We need the wheel through which a hand-cranked worm turns the work table of a rotary table. Heights are from the table's mounting face, which looks down.

- Ratio: 3 degrees of table for each turn of the worm.
- Worm: hardened steel, one right-hand start, normal module 3, 20 degrees pressure angle, 39 mm pitch diameter. Its axis lies 200 mm from the wheel's and 15 mm below the face.
- Table: spigot 290.1 js6, 8 mm high; face out to radius 169 mm; six M10 threads, 20 mm deep, at radius 157 mm.
- Room: radius 187 mm, 55 mm downward. The wheel is lowered in with the worm already in place.
- Load: the teeth may have to hold 300 Nm alone.
- Oiled by hand, no bath.
- The available hobber has no radial feed.
- Quantity: 120 a year.

Three degrees a turn from a single start means 120 teeth. At module 3 the pitch radius is 180.5 mm and the outside 367 mm, which passes the 187 mm opening with 3.5 mm to spare.

Holding 300 Nm puts 300 / 0.1805 = 1.7 kN on the teeth. I use aluminium bronze CuAl10, which is stronger than tin bronze. It scuffs sooner when oil is short, so the hardened worm must be oiled regularly, even at hand speed. A centrifugally cast ring is turned, drilled and hobbed true to its bore.

Without radial feed the hob can't cut a throat, so the teeth run straight across the 30 mm face at the worm's 4.4 degree lead angle. They slide down past the worm at assembly, but touch it in spots until run in. With all the load on one tooth I estimate a mean of 580 MPa over the spot, where a mean of 660 is allowed, and 1.5 x 580 = 870 MPa at its middle, still to be tested.

The 290 H7 bore is up to 0.12 mm tight on the spigot. Warming by 50 K opens it about 0.25 mm. The screw heads sit in counterbores underneath, leaving 10.8 mm of bronze to the tooth roots.

The model, in CadQuery:

```python
"""Worm wheel, from its underside at z = 0; its top, at z = 30, lies against the table's mounting face."""

from math import acos, asin, cos, degrees, pi, radians, sin, tan
import cadquery as cq

# A right-hand worm and its wheel: normal module, 20 degrees pressure angle
MODULE = 3
TEETH = 120
WORM_D = 39
WIDTH = 30
BACKLASH = 0.1
HELIX = degrees(asin(MODULE / WORM_D))
PITCH = pi * MODULE / cos(radians(HELIX))
RADIUS = TEETH * PITCH / (2 * pi)
RIM = RADIUS + MODULE
ROOT = RADIUS - 1.25 * MODULE
CENTRES = RADIUS + WORM_D / 2

SPIGOT_R = 145
WHEEL_SCREW_R = 157
WHEEL_SCREWS = 6


def polar(r, angle):
    return cq.Vector(r * cos(radians(angle)), r * sin(radians(angle)), 0)


def flank(r, side):
    """The point at radius r that the worm's thread leaves on one side of a gap, as it rolls through."""
    def swept(a):
        w = CENTRES - r * cos(a)
        thread = side * (PITCH / 4 + BACKLASH / 2 - (w - WORM_D / 2) * tan(radians(20)))
        return side * (a - (r * sin(a) - thread) / RADIUS)
    reach = acos(ROOT / r)
    return polar(r, side * degrees(max(swept(reach * k / 60) for k in range(-60, 61))))


def tooth_gap():
    """Section of the gap between two teeth, where it is an involute."""
    radii = [ROOT + (RIM + 0.3 - ROOT) * (k / 6) ** 1.5 for k in range(7)]
    a, b = (
        cq.Edge.makeSpline([flank(r, side) for r in radii], parameters=list(range(7)))
        for side in (-1, 1)
    )
    return cq.Wire.assembleEdges([
        a,
        cq.Edge.makeLine(a.endPoint(), b.endPoint()),
        b,
        cq.Edge.makeLine(b.startPoint(), a.startPoint()),
    ])


twist = degrees(tan(radians(HELIX)) / RADIUS)  # hobbed across at the worm's lead angle, with no throat: the hobber has no radial feed
section = tooth_gap()
sections = [
    section.moved(cq.Location((0, 0, WIDTH / 2 + z), (0, 0, 1), twist * z))
    for z in (-WIDTH / 2 - 1, WIDTH / 2 + 1)
]
gaps = (
    cq.Workplane("XY")
    .polarArray(0, 180 / TEETH, 360, TEETH)
    .eachpoint(cq.Solid.makeLoft(sections))
)

wheel = (
    cq.Workplane("XY")
    .circle(RIM)
    .extrude(WIDTH)
    .edges("%CIRCLE")
    .chamfer(1)
    .faces(">Z")
    .workplane()
    .hole(2 * SPIGOT_R)
    # Wheel screws
    .faces("<Z")
    .workplane()
    .polarArray(WHEEL_SCREW_R, 0, 360, WHEEL_SCREWS)
    .cboreHole(11, 18, 11)
    .cut(gaps)
)

result = wheel
```
